This cover joins the shaft of a rotary unit to its magnet bell, and carries a gripper head on top with up to 17 N m; the magnets run 0.6 mm from the winding. Heights from the unit's base: the shaft ends at 76 mm (six M5, radius 24.5 from 0°; 6 mm guide pins, radius 17, 150 and 270°), the bearing's inner ring, bore 60, at 79, and the bell at 86 (170 outside, 154.16 bore, eight M3 at radius 80.5 from 0°), while fixed screw heads reach 85 at radius 49. The head's ring sits at 101.5 with a 90 mm spigot 2 mm long, six M10 screws at radius 63 from 0° and a 4 mm dowel at radius 60, 90°; a cable crosses from radius 16 to 34 at 30°, a 20 mm stem passes through the middle, and the rotor must come off against its magnets. Yearly need: 150.

Everything hangs on concentricity, since the air gap is 0.6 mm. The two lower spigots, one in the bearing's bore and one in the bell, are therefore turned in one chucking, from 6061-T6.

The inner spigot stops at 76.1 mm, 0.1 above the shaft. The shoulder at 79 thus presses on the bearing's inner ring when the M5 screws are tightened. One guide-pin hole is reamed and also locates the angle; the other has 0.1 mm of play, so that the two don't fight.

Three M5 jacking threads between the shaft screws let the rotor down slowly and lift it off again. Four notches at the rim help to part cover and bell.

The M10 threads run through 17 mm of aluminium, 1.7 diameters. An annular groove from below, up to 95 mm, clears the fixed screw heads and saves weight, as do ten 18 mm pockets between the threads. A 7 mm wide slot takes the cable outward.

The part in FreeCAD (millimetres):

```python
"""Rotor cover."""

import FreeCAD as App
import Part
from FreeCAD import Vector
from math import cos, radians, sin, tan

DRILL_POINT = 140
LEAD = 0.5  # lead-in chamfer
EDGE = 0.3  # broken edge
PILOT_PLAY, WIDE_PILOT_PLAY = 0.015, 0.03  # off a spigot's radius: under 80 across, and from 80
CLAMP_GAP = 0.1  # a bearing ring stands proud of its seat, so that the screws squeeze it
TIGHT, SLIP = -0.02, 0.02  # reamers for an m6 dowel


class Holes:
    """A pattern of like holes, from their spots on a face along one way."""

    def __init__(self, name, spots, way, d, depth, counter=(), sink=0, through=False):
        self.name = name
        self.spots = spots
        self.way = way
        self.d = d  # of a tapped hole: the thread's major diameter
        self.depth = depth
        self.counter = counter  # flat counterbore: diameter, depth
        self.sink = sink  # 90 degree countersink or lead-in: its diameter
        self.through = through


UP = Vector(0, 0, 1)
DOWN = Vector(0, 0, -1)


def polar(r, angle, z=0):
    return Vector(r * cos(radians(angle)), r * sin(radians(angle)), z)


def circle_of(pattern, z):
    """The spots of a bolt circle (radius, count, first angle)."""
    r, count, first = pattern
    return [polar(r, first + k * 360 / count, z) for k in range(count)]


BODY_R = 85
BELL_TOP = 86
RIM_TOP = 99
FLANGE_Z = 101.5
SHAFT_BORE_R = 11
SHAFT_TOP = 76
DUCT_R, DUCT_D, WIRE_ANGLE = 16, 8, 30  # wire duct in the shaft's wall
RISER_R, RISER_D = 34, 12  # its way on through the gripper head, which lifts off over the cable's plug
BEARING_R = 30
BEARING_Z = 66
BEARING_W = 13
BEARING_TOP = BEARING_Z + BEARING_W
MAGNET_R = 77
SHAFT_CIRCLE = (24.5, 6, 0)
JACK_CIRCLE = (24.5, 3, 90)
ROTOR_PINS = ((17, 1, 150), (17, 1, 270))
ROTOR_PIN_D = 6
RING_DOWEL = (60, 1, 90)
RIM_CIRCLE = (80.5, 8, 0)
NOTCH_CIRCLE = (BODY_R, 4, 22.5)
RING_CIRCLE = (63, 6, 0)
PILOT_R = 45
PILOT_H = 2


def chamfered(corners):
    """The plain corners of an outline whose corners (x, z, size) are chamfered."""
    out = []
    for before, here, after in zip(corners[-1:] + corners[:-1], corners, corners[1:] + corners[:1]):
        at = Vector(here[0], 0, here[1])
        if len(here) == 2:
            out.append(at)
        else:
            out += [at + (Vector(other[0], 0, other[1]) - at).normalize() * here[2] for other in (before, after)]
    return out


def half_section(corners):
    """The face that a turned piece is revolved from."""
    points = chamfered(corners)
    return Part.Face(Part.makePolygon(points + points[:1]))


def turned(corners):
    return half_section(corners).revolve(Vector(0, 0, 0), UP, 360)


def slot(a, b, width):
    along = (b - a).normalize() * (width / 2)
    side = Vector(-along.y, along.x, 0)
    edges = [
        Part.LineSegment(a - side, b - side),
        Part.Arc(b - side, b + along, b + side),
        Part.LineSegment(b + side, a + side),
        Part.Arc(a + side, a - along, a - side)]
    return Part.Face(Part.Wire([edge.toShape() for edge in edges]))


def hole_form(h):
    """What drill, counterbore and tap take out of one hole."""
    top = h.counter[1] if h.counter else 0
    wall = [(h.counter[0] / 2, 0), (h.counter[0] / 2, top)] if h.counter else []
    wall += [(h.sink / 2, top), (h.d / 2, top + (h.sink - h.d) / 2)] if h.sink else [(h.d / 2, top)]
    r = wall[-1][0]
    point = 0 if h.through else r / tan(radians(DRILL_POINT / 2))
    return turned(list(dict.fromkeys([(0, 0), *wall, (r, h.depth), (0, h.depth + point)])))


def holes(patterns):
    """The solids to subtract for these patterns."""
    forms = []
    for h in patterns:
        form = hole_form(h)
        turn = App.Rotation(UP, h.way)
        forms += [form.transformed(App.Placement(spot, turn).toMatrix()) for spot in h.spots]
    return forms


def seat(name, spots, way, d, depth):
    """A flat-bottomed recess."""
    return Holes(name, spots, way, 0, depth, counter=(d, depth))


def dowel(pattern, z, way, d, depth):
    """Dowels are pressed into the lower piece, and the upper one slips over them."""
    return Holes("dowel hole", circle_of(pattern, z), way, round(d + (TIGHT if way == DOWN else SLIP), 2), depth, sink=d + 2 * EDGE)


BOND = 0.08
SHOULDER_R = 34
BELL_BORE_R = MAGNET_R + BOND
PILOT_Z, ROTOR_UNDER, BOSS_R = FLANGE_Z - PILOT_H, BELL_TOP - 1.5, 71
ROTOR_FOOT, ROTOR_DUCT_R = SHAFT_TOP + CLAMP_GAP, DUCT_R + (RISER_D - DUCT_D) / 2
ROTOR_SECTION = [
    (SHAFT_BORE_R, ROTOR_FOOT), (BEARING_R - PILOT_PLAY, ROTOR_FOOT, LEAD), (BEARING_R - PILOT_PLAY, BEARING_TOP), (SHOULDER_R, BEARING_TOP, EDGE),
    (SHOULDER_R, ROTOR_UNDER), (BELL_BORE_R - WIDE_PILOT_PLAY, ROTOR_UNDER, EDGE), (BELL_BORE_R - WIDE_PILOT_PLAY, BELL_TOP), (BODY_R, BELL_TOP, 0.2), (BODY_R, RIM_TOP, 0.8),
    (BOSS_R, RIM_TOP), (BOSS_R, FLANGE_Z, EDGE), (PILOT_R, FLANGE_Z, LEAD), (PILOT_R, PILOT_Z), (SHAFT_BORE_R, PILOT_Z)]
ROTOR_HOLES = [
    Holes("rim screws", circle_of(RIM_CIRCLE, RIM_TOP), DOWN, 3.4, RIM_TOP - BELL_TOP, counter=(6.5, 3.4), through=True),
    Holes("shaft screws", circle_of(SHAFT_CIRCLE, PILOT_Z), DOWN, 5.5, PILOT_Z - SHAFT_TOP, counter=(9.5, 11), through=True),
    Holes("flange threads", circle_of(RING_CIRCLE, FLANGE_Z), DOWN, 10, FLANGE_Z - ROTOR_UNDER, through=True),
    Holes("jacking threads", circle_of(JACK_CIRCLE, PILOT_Z), DOWN, 5, PILOT_Z - SHAFT_TOP, counter=(6.5, 11), through=True),
    Holes("wire duct", [polar(ROTOR_DUCT_R, WIRE_ANGLE, PILOT_Z)], DOWN, RISER_D, PILOT_Z - SHAFT_TOP, through=True),
    seat("weight reliefs", [polar(65, a + b, ROTOR_UNDER) for a in (30, 150, 210, 270, 330) for b in (-9, 9)], UP, 18, 10.5),
    *[Holes("guide pin hole", circle_of(pin, ROTOR_FOOT), UP, ROTOR_PIN_D + play, PILOT_Z - ROTOR_FOOT, sink=ROTOR_PIN_D + 1, through=True)
      for pin, play in zip(ROTOR_PINS, (SLIP, 0.1))],  # the first pin is the dowel too
    dowel(RING_DOWEL, FLANGE_Z, DOWN, 4, 7)]


def wire_transfer():
    z = PILOT_Z - 10
    return slot(polar(ROTOR_DUCT_R, WIRE_ANGLE, z), polar(RISER_R, WIRE_ANGLE, z), 7).extrude(UP * 12)


def rotor_relief():
    at = Vector(0, 0, 95)
    return Part.makeCylinder(54.5, 12, at, DOWN).cut(Part.makeCylinder(39, 12, at, DOWN))


def pry_notches():
    z = BELL_TOP + 2.5
    return [slot(Vector(0.98 * p.x, 0.98 * p.y, z), Vector(1.03 * p.x, 1.03 * p.y, z), 3.5).extrude(DOWN * 12)
            for p in circle_of(NOTCH_CIRCLE, 0)]


part = turned(ROTOR_SECTION)
part = part.cut(wire_transfer())
for pocket in (rotor_relief(), *pry_notches()):
    part = part.cut(pocket)
part = part.cut(holes(ROTOR_HOLES))

result = part.removeSplitter()
Part.show(result)
```
